The hub joins tyre and axle on a toy van and is the wheel's visible face. Let z be the wheel's axis, outward positive, from the middle of the tread.

- Tyre: bore 40.2 mm from z −1.8 to a seat at z 7; above the seat a recess 48.6 across; in the seat 36 V grooves, 3.1 wide and 1.3 deep.
- Axle: 5 mm steel wire ending at z 11, its last 12.5 mm knurled to about 5.2 over the crests. It turns with the wheel.
- The chassis' bearing wall is at z −16 and limits side play, which should be 1 to 2 mm for the two wheels of an axle together.

A child pulls the wheel outward with 90 N, and the axle must never come through the face. 240,000 a year.

Everything hangs on the grip on the knurl, so the boss has a blind bore, 4.92 mm at the start of the knurl and 4.68 mm at its end. The 5.2 mm crests bite all along. Over 12 mm, 90 N is 90/(π x 5 x 12) = 0.5 MPa of shear. The draft makes the grip uneven, so samples need pull tests. Over the axle's end 3.2 mm of plastic remain.

The boss ends at z −15.3, 0.7 mm from the wall, which gives 1.4 mm of play per axle.

PP lets the 41 mm bead on the sleeve snap through the tyre's bore. Two V keys under the 48 mm flange drive the tyre. Five ribs, 1.5 mm thick, tie boss to sleeve without a lump.

The gate sits on a flat cut 0.6 mm into the rim, so its stub stays clear of the tyre's recess. Two slides form the sleeve above the bead.

The model, in CadQuery:

```python
"""Hub. In the tyre's frame."""

import cadquery as cq

DRAFT = 2
TRACK = 160
HUB_D, HUB_SEAT, NUTS, NUT_R, DIMPLE_R = 48, 7, 5, 11.3, 19.7
GATE_FLAT = 0.6  # the hub's gate is sunk on a flat of its rim, so that the vestige clears the tyre
AXLE_L = 182
KNURL_L = 12.5
BORE_D = 4.8
BEARING_X = 64
END_PLAY = 1.4
SLEEVE_D = 40
SLEEVE_END = -2
BEAD = 0.4
KEY_W = 2.9
KEY_H = 1.2
AXLE_END = (AXLE_L - TRACK) / 2  # in the wheel's frame


def key(x0, x1):
    """A V under the hub's flange. The tyre has a ring of them, so that the hub finds one however it is turned."""
    return (
        cq.Workplane("YZ", origin=(x0, 0, HUB_SEAT))
        .polyline([(-KEY_W / 2, 0), (0, -KEY_H), (KEY_W / 2, 0)])
        .close()
        .extrude(x1 - x0)
    )


r, s, bore, boss_end = HUB_D / 2, SLEEVE_D / 2, BORE_D / 2, BEARING_X + END_PLAY / 2 - TRACK / 2
face = [(0, 14.2), (7.5, 13.8), (8, 12.2), (14.6, 12), (15.4, 10.2), (r - 0.1, HUB_SEAT + 1.8), (r, HUB_SEAT)]
# the sleeve's bead snaps behind the tyre, and the boss' blind bore takes the axle's knurl
sleeve = [(s, HUB_SEAT), (s, SLEEVE_END), (s + BEAD + 0.1, SLEEVE_END), (s + BEAD + 0.1, SLEEVE_END - 0.6),
          (s - 0.4, SLEEVE_END - 3), (s - 1.5, SLEEVE_END - 3), (s - 1.8, HUB_SEAT + 0.5)]
boss = [(14, 8.3), (13.2, 10), (5.1, 10.2), (4.6, boss_end), (bore + 0.5, boss_end),
        (bore + 0.3, AXLE_END - KNURL_L - 1), (bore + 0.06, AXLE_END - KNURL_L), (bore - 0.06, AXLE_END), (0, AXLE_END)]

section = cq.Sketch().polygon([*face, *sleeve, *boss, face[0]])
for corner in (face[1], face[3]):
    section = section.reset().vertices(cq.selectors.NearestToPointSelector((*corner, 0))).fillet(1)
section.reset()
hub = cq.Workplane("XZ").placeSketch(section).revolve(360, (0, 0, 0), (0, 1, 0))

hub_key = key(s - 0.5, s + 1.6)
hub = hub.union(hub_key).union(hub_key.mirror("YZ"))

# ribs
rib = (
    cq.Workplane("XY", origin=((4 + s - 1) / 2, 0, 10.5))
    .rect(s - 1 - 4, 1.5)
    .extrude(3 - 10.5, taper=1)
    .cut(cq.Workplane("XY", origin=(14.2, -5, HUB_SEAT + 1.5)).box(10, 10, 10, centered=False))
)
for i in range(NUTS):
    hub = hub.union(rib.rotate((0, 0, 0), (0, 0, 1), i * 360 / NUTS))

nuts = (
    cq.Workplane("XY", origin=(0, 0, 11.5))
    .polarArray(NUT_R, 180 / NUTS, 360, NUTS)
    .circle(3 / 2)
    .extrude(13.6 - 11.5, taper=DRAFT)
    .faces(">Z")
    .edges()
    .fillet(0.7)
)
hub = hub.union(nuts)

dimple = (
    cq.Workplane("XY", origin=(DIMPLE_R, 0, 11))
    .placeSketch(cq.Sketch().rect(4, 6).vertices().fillet(1.9).reset())
    .extrude(8.9 - 11, taper=DRAFT)
)
for i in range(NUTS):
    hub = hub.cut(dimple.rotate((0, 0, 0), (0, 0, 1), i * 360 / NUTS))

gate = (
    cq.Workplane("XY", origin=(r + (1 - GATE_FLAT) / 2, 0, HUB_SEAT + 2))
    .rect(1 + GATE_FLAT, 2 * r)
    .extrude(-2, taper=DRAFT)
)
hub = hub.cut(gate)

result = hub
```
